Job: carry a cam roller and pass its push to a coil spring, once a stride, in the hip unit of a walking aid.

Datum: roller axis along Z, X toward the spring.
- Roller: ball bearing 4 × 13 × 5 mm, inner ring 6.9 mm outside, on a steel pin 4 × 10 mm. Only the inner ring may be touched.
- Cam: meets the roller on the -X side, up to 28 degrees off X. It must touch nothing else.
- Spring: 17.5 mm outside, 12.3 mm inside, bears at X 9.5 with up to 305 N.
- Channel of glass-filled nylon: walls 19.4 mm apart, rails at Z -5.2, steel lid at Z 5.4, both open 15 mm wide along the middle behind the roller. Travel 10.4 mm, side thrust 100 N.
- Greased once, for 2 million strokes. 40,000 a year.

Two million greased strokes against nylon and steel suit acetal, moulded along the direction of travel.

The body is 19 × 10 mm, which leaves 0.2 mm at each wall. About 10 mm of its side guides it, so the 100 N thrust is a mean 1 MPa.

The roller sits in a fork. The pin is pressed into both cheeks, through holes reamed to 3.97 mm in one pass so that they line up. At 305 N the pressure under it is 305 / (2 × 4 × 2.4) = 16 MPa. A 6 mm boss on each cheek, 0.24 mm high, meets the inner ring alone, and is low enough to strip off the core.

The fork's nose has a radius of 4.5 mm against the roller's 6.5, so the roller stands 2 mm proud of it where the cam touches. Behind, a 17.3 mm flange carries the spring, and a hollow spigot, 12.1 mm at its root, centres it.

CAD program (CadQuery, mm):

```python
"""Slider."""

from math import radians, tan
import cadquery as cq

PIN_PRESS = 0.03
ROLLER_D, ROLLER_W, ROLLER_BORE = 13, 5, 4  # bearing 624
ROLLER_BOSS_D, ROLLER_BOSS_H = 6, 0.24  # on the slider's cheeks, for the inner ring alone
SLIDER_W, SLIDER_H, SLIDER_L, SPIGOT_D, SPIGOT_L = 19, 10, 9.5, 12.1, 4.5
SPRING_D = 17.5


def press_hole(pin):
    """The reamed size for a pressed ISO 2338 pin."""
    return pin - min(PIN_PRESS, pin / 100)


def turned(*profile):
    """A solid of revolution about Z from (r, z) corners."""
    return cq.Workplane("XZ").polyline(profile).close().revolve(360, (0, 0), (0, 1))


def post(d, z0, z1, draft=0.5):
    """A drafted round post from z0 to z1, d across at z1. A negative draft gives a core pin."""
    return turned((0, z0), (d / 2 + abs(z1 - z0) * tan(radians(draft)), z0), (d / 2, z1), (0, z1))


SLIDER_PART_X = ROLLER_D / 2 + 0.7


def slider_moulding():
    """Origin on the roller's axis; X toward the spring."""
    nose = SLIDER_H / 2 - 0.5
    back = cq.Plane(origin=(SLIDER_PART_X, 0, 0), xDir=(0, 1, 0), normal=(1, 0, 0))
    front = cq.Plane(origin=(SLIDER_PART_X, 0, 0), xDir=(0, 1, 0), normal=(-1, 0, 0))
    along_x = (0, 0, 0), (0, 1, 0), 90
    spigot = post(SPIGOT_D - 0.3, SLIDER_L, SLIDER_L + SPIGOT_L, 2).rotate(*along_x)
    flange = post(SPRING_D - 0.2, SLIDER_PART_X, SLIDER_L, 1).rotate(*along_x)
    core = post(SPIGOT_D - 4, SLIDER_L - 0.5, SLIDER_L + SPIGOT_L, -1).rotate(*along_x)
    ring_face = ROLLER_W / 2 + 0.05
    boss = post(ROLLER_BOSS_D, ring_face + 2 * ROLLER_BOSS_H, ring_face, 55)

    section = cq.Sketch().rect(SLIDER_W, SLIDER_H).vertices().fillet(0.6)
    outline = (
        cq.Workplane("XY")
        .polyline([(-3, -3), (0, -SLIDER_W / 2 - 1), (SLIDER_L, -SLIDER_W), (SLIDER_L, SLIDER_W), (0, SLIDER_W / 2 + 1), (-3, 3)])
        .close()
        .extrude(SLIDER_H, both=True)
        .union(cq.Workplane("XY").circle(nose).extrude(SLIDER_H, both=True))
    )

    # the roller's slot, widening toward the nose
    slot_l = SLIDER_PART_X + nose + 1
    slot_w = ROLLER_D + 0.6
    slot_h = 2 * (ring_face + ROLLER_BOSS_H - SLIDER_PART_X * tan(radians(0.5)))
    widening = 2 * slot_l * tan(radians(0.5))
    slot = (
        cq.Workplane(front)
        .rect(slot_w, slot_h)
        .workplane(offset=slot_l)
        .rect(slot_w + widening, slot_h + widening)
        .loft(ruled=True)
    )

    return (
        cq.Workplane(front)
        .placeSketch(section)
        .extrude(SLIDER_PART_X + nose + 1, taper=0.5)
        .intersect(outline)
        .union(cq.Workplane(back).placeSketch(section).extrude(SLIDER_L - SLIDER_PART_X, taper=0.5))
        .union(flange)
        .union(spigot)
        .cut(core)
        .cut(slot)
        .union(boss)  # low enough to strip off the core
        .union(boss.mirror("XY"))
    )


moulding = slider_moulding()
pin_hole = cq.Workplane("XY").circle(press_hole(ROLLER_BORE) / 2).extrude(SLIDER_H, both=True)

result = moulding.cut(pin_hole)
```
